Please close the front of a robot finger's knuckle, so that no one sees or touches the gears. Take the point where its two axes cross as datum: x across, y to the back, z up the finger.

A 3 mm shaft on the y axis turns 20 degrees each way and carries your part; its end is at y = -15.8. Behind it stands a fixed bearing ear, 5.5 mm in radius, with its front face at y = -14.1. Below the axis the palm's cover has a round opening of 12.6 mm radius.

Above, a U-shaped yoke curls 90 degrees forward about x. Its inside is 25.4 mm wide, its crossbar passes 17.4 mm from the axis, and its inner corners have a 4 mm radius. Someone will press on the part with a thumb. 120 a year, used indoors.

Two motions decide this shape. Below the axis it is a disc of 12.3 mm radius that turns in the round opening with 0.3 mm to spare. Above, it becomes a barrel of 17 mm radius about the curl axis, 24.6 mm wide, so the yoke rides over it with about 0.4 mm all round. Its edges are rounded by 3.5 mm to match the yoke's corners.

A disc that runs into a crosswise barrel, hollow behind, is simple to sinter from PA12 powder; it is then painted. The barrel's wall is 1.2 mm. The middle is left 2.7 mm thick and ends 0.2 mm in front of the ear. A pressing thumb therefore pushes it against the ear before it bends far.

A blind 3.15 mm hole takes the last 1.5 mm of the shaft, where it is bonded. The barrel's 1.2 mm wall runs unbroken from side to side, and so covers the gears. Even a 1.5 mm slot up its middle would go right through the wall for about 15 mm, and the gears could be seen, and reached with a wire. Nothing has to pass there, so the wall needs no opening.

CAD program (build123d, mm):

```python
"""Knuckle cap. Turns with the cross shaft: a disc in the palm's lug below, a barrel that the yoke rides over above. Pushed, its thick middle leans on the ear."""

import math
from collections import namedtuple
from build123d import *

X = Vector(1, 0, 0)
Bearing = namedtuple("Bearing", "bore outside width flange_d flange_t", defaults=(0, 0))
KNUCKLE_BEARING = Bearing(3, 8, 4, 9.5, 0.9)
EAR_IN = -10.7
EAR_OUT = -14.1
CROSS_ENDS = (-15.8, 16)
CAP_R, CAP_FRONT, CAP_EDGE, CAP_WALL = 12.3, 17, 3.5, 1.2


def span(pair):
    return pair[1] - pair[0]


def middle(pair):
    return sum(pair) / 2


def block(x, y, z, mode=Mode.ADD):
    with Locations((middle(x), middle(y), middle(z))):
        Box(abs(span(x)), abs(span(y)), abs(span(z)), mode=mode)


def boss(d, y, x, z, mode=Mode.ADD):
    with Locations((x, middle(y), z)):
        Cylinder(d / 2, abs(span(y)), rotation=(90, 0, 0), mode=mode)


def corners(sketch, points):
    return [min(sketch.vertices(), key=lambda v: math.dist((v.X, v.Y), p)) for p in points]


WIDE = (-40, 40)

face = EAR_OUT - 0.2

def dome(wall):
    front, r = wall - CAP_FRONT, CAP_R - wall
    with BuildPart(mode=Mode.PRIVATE) as form:
        with BuildSketch() as section:
            Polygon((0, front), (r, front), (r, EAR_IN - 0.5 + wall), (0, EAR_IN - 0.5 + wall), align=None)
            fillet(corners(section, [(r, front)]), CAP_EDGE - wall)
        revolve(axis=Axis.Y, revolution_arc=180)
        block(WIDE, (face, 0), (-CAP_R - 1, 0), Mode.SUBTRACT)
        with BuildSketch():
            add(section.sketch)
            mirror(about=Plane.YZ)
        revolve(axis=Axis((0, 0, 0), -X), revolution_arc=80 + wall)
        if wall:
            block(WIDE, (-CAP_FRONT, face), WIDE, Mode.SUBTRACT)
    return form.part

with BuildPart() as cap:
    add(dome(0))
    add(dome(CAP_WALL), mode=Mode.SUBTRACT)
    boss(KNUCKLE_BEARING.bore + 0.15, (face, CROSS_ENDS[0] - 0.1), 0, 0, Mode.SUBTRACT)

result = cap.part
```
